Belt idlers in a robot arm are 6000 ball bearings (10 × 26 × 8 mm), each pushed onto a short post and held by one M4 screw. The screw does not run through the bearing's centre but 1.5 mm beside it, and its head is 7 mm across. The post ends 1.8 mm below the top face of the inner ring, and that face reaches out to a diameter of 15 mm. We need the piece between screw head and bearing. It must press the inner ring all round and leave the outer ring free to turn. Each arm has four idlers, so 6,000 are needed a year.

The screw head alone would reach 5 mm from the bearing's centre on one side and 2 mm on the other, so it could not hold a 10 mm ring. A plain washer with a central hole would sit 1.5 mm off centre and could touch the outer ring.

This washer therefore centres itself in the bearing. A 9.98 mm spigot, 1.5 mm long, enters the bore, and the 4.5 mm hole is drilled 1.5 mm off centre to meet the screw. The spigot stops 0.3 mm above the post, so the whole screw force goes into the ring. It does not press evenly, because the screw pulls 1.5 mm off centre: at the collar's edge the pressure is 1 ± 4 × 1.5 × 7 / (7² + 5²) = 1 ± 0.57 times the mean, so about 1.6 times on the hole's side and 0.4 times opposite. It falls to zero nowhere, so the ring is held all round.

The collar is 14 mm across and 1.5 mm thick. It covers most of the inner ring's face and stays 0.5 mm inside its edge all round. Beside the hole the spigot's wall is still 1.2 mm thick. The piece is turned from C45 bar and drilled in a jig.

CAD program (OpenSCAD, mm):

```openscad
// Idler washer.

$fn = 96;

SEAT = 0.01;
CLEAR_M4 = 4.5;
BEARING_6000 = [10, 26, 8];  // sealed, clearance C3
ECCENTRIC = 1.5;
IDLER_POST = 14;
IDLER_WASHER = 1.5;
IDLER_JOURNAL = BEARING_6000[0] / 2 - SEAT;  // radius
CHAMFER = 0.3;
IDLER_WASHER_PROFILE = [
    [0, -IDLER_WASHER],
    [IDLER_JOURNAL - CHAMFER, -IDLER_WASHER],
    [IDLER_JOURNAL, CHAMFER - IDLER_WASHER],
    [IDLER_JOURNAL, 0],
    [IDLER_POST / 2, 0],
    [IDLER_POST / 2, IDLER_WASHER - CHAMFER],
    [IDLER_POST / 2 - CHAMFER, IDLER_WASHER],
    [0, IDLER_WASHER]
];
eps = 0.1;

module idler_washer() {
    difference() {
        rotate_extrude() polygon(IDLER_WASHER_PROFILE);
        translate([-ECCENTRIC, 0, 0])
            cylinder(d = CLEAR_M4, h = 2 * IDLER_WASHER + 2 * eps, center = true);
    }
}

idler_washer();
```
